A 1.5 kg humanoid robot needs hands that push and carry, but don't grip. The same design should serve left and right, twenty pieces a year.

The forearm ends in a flat face with four M2 threads, 8 mm apart across the palm's thickness and 16 mm apart along its width. Taking the pattern's centre as datum, the forearm's sides lie 12.1 mm to the outside and to the inside. The hand should continue the outer side, and nothing may stand further out, since the robot's width is limited. It may reach up to 40 mm beyond the face.

A 50 g load hangs on it or is pushed by it. In a crawl the tip may also carry half of the robot's weight, 7.4 N, square to the palm. Children will touch it.

With no grip asked for, a bent plate is enough: wrist, palm and turned-in tip from one strip of 1.2 mm 5052-H32, laser cut, tumbled and anodised.

The wrist lies on the forearm's face with four 2.2 mm holes. The palm is folded up at its outer edge, so that its face lies flush at 12.1 mm. It is 24 mm wide at the root and tapers to 16 mm over 25 mm. Beyond it a 9 mm tip turns in by 45 degrees, which keeps an object from sliding off when the forearm is held level. The hand ends about 35 mm from the face.

The crawl decides the strength. Beside two wrist holes 19.6 mm of width is left: 7.4 N x 35 mm on 19.6 x 1.2² / 6 = 4.7 mm³ is 55 MPa, against a yield of 193. The tip's corners are rounded to 4 mm for the children's sake. The shape is symmetrical across its width, so it fits either arm.

The part in CadQuery (millimetres):

```python
"""Hand. A plate with its tip turned in. The wrist lies on z = 0, with the centre of its holes at the origin; the palm rises toward +z from the outer edge, at +x."""

import math

import cadquery as cq

SHEET = 1.2
BEND_R = SHEET  # every inside radius is one thickness
M2_CLEAR = 2.2
SQUARE = 8
SERVO_W = 21
ROWS = (10, 10 + SQUARE, 10 + 2 * SQUARE)  # hole rows on the forearm; its face is threaded on the first and the last
SERVO_ROOM = 0.4  # between the servo in the forearm and the forearm's side, a wall of one SHEET
BRACKET_HALF = SERVO_W / 2 + SERVO_ROOM
HAND_W, HAND_TIP_W, HAND_L, FINGER_L, FINGER_ANGLE = 24, 16, 25, 9, 45
SETBACK = BEND_R + SHEET  # from the outside of a square corner to where its bend starts

outer = BRACKET_HALF + SHEET - SETBACK
palm_x = outer + SETBACK
palm_top = SETBACK + HAND_L

wrist = (
    cq.Workplane("XY")
    .moveTo((outer - BRACKET_HALF) / 2, 0)
    .rect(BRACKET_HALF + outer, HAND_W)
    .extrude(SHEET)
    .edges("|Z and <X")
    .fillet(2)
    .rarray(SQUARE, ROWS[2] - ROWS[0], 2, 2)
    .circle(M2_CLEAR / 2)
    .cutBlind(SHEET)
)
wrist_bend = (
    cq.Workplane("YZ", origin=(outer, 0, 0))
    .moveTo(0, SHEET / 2)
    .rect(HAND_W, SHEET)
    .revolve(90, (0, SETBACK, 0), (-1, SETBACK, 0))
)

palm = (
    cq.Workplane(cq.Plane(origin=(palm_x, 0, SETBACK), xDir=(0, 0, 1), normal=(-1, 0, 0)))
    .polyline([(0, -HAND_W / 2), (HAND_L, -HAND_TIP_W / 2), (HAND_L, HAND_TIP_W / 2), (0, HAND_W / 2)])
    .close()
    .extrude(SHEET)
)
tip_bend = (
    cq.Workplane("XY", origin=(palm_x, 0, palm_top))
    .moveTo(-SHEET / 2, 0)
    .rect(SHEET, HAND_TIP_W)
    .revolve(FINGER_ANGLE, (-SETBACK, 0, 0), (-SETBACK, -1, 0))
)

cos, sin = math.cos(math.radians(FINGER_ANGLE)), math.sin(math.radians(FINGER_ANGLE))
tip_plane = cq.Plane(
    origin=(outer + SETBACK * cos, 0, palm_top + SETBACK * sin),
    xDir=(-sin, 0, cos),
    normal=(-cos, 0, -sin),
)
tip_outline = (
    cq.Sketch()
    .push([(FINGER_L / 2, 0)])
    .rect(FINGER_L, HAND_TIP_W)
    .reset()
    .vertices(">X")
    .fillet(4)
    .reset()
)
tip = cq.Workplane(tip_plane).placeSketch(tip_outline).extrude(SHEET)

result = wrist.union(wrist_bend).union(palm).union(tip_bend).union(tip)
```
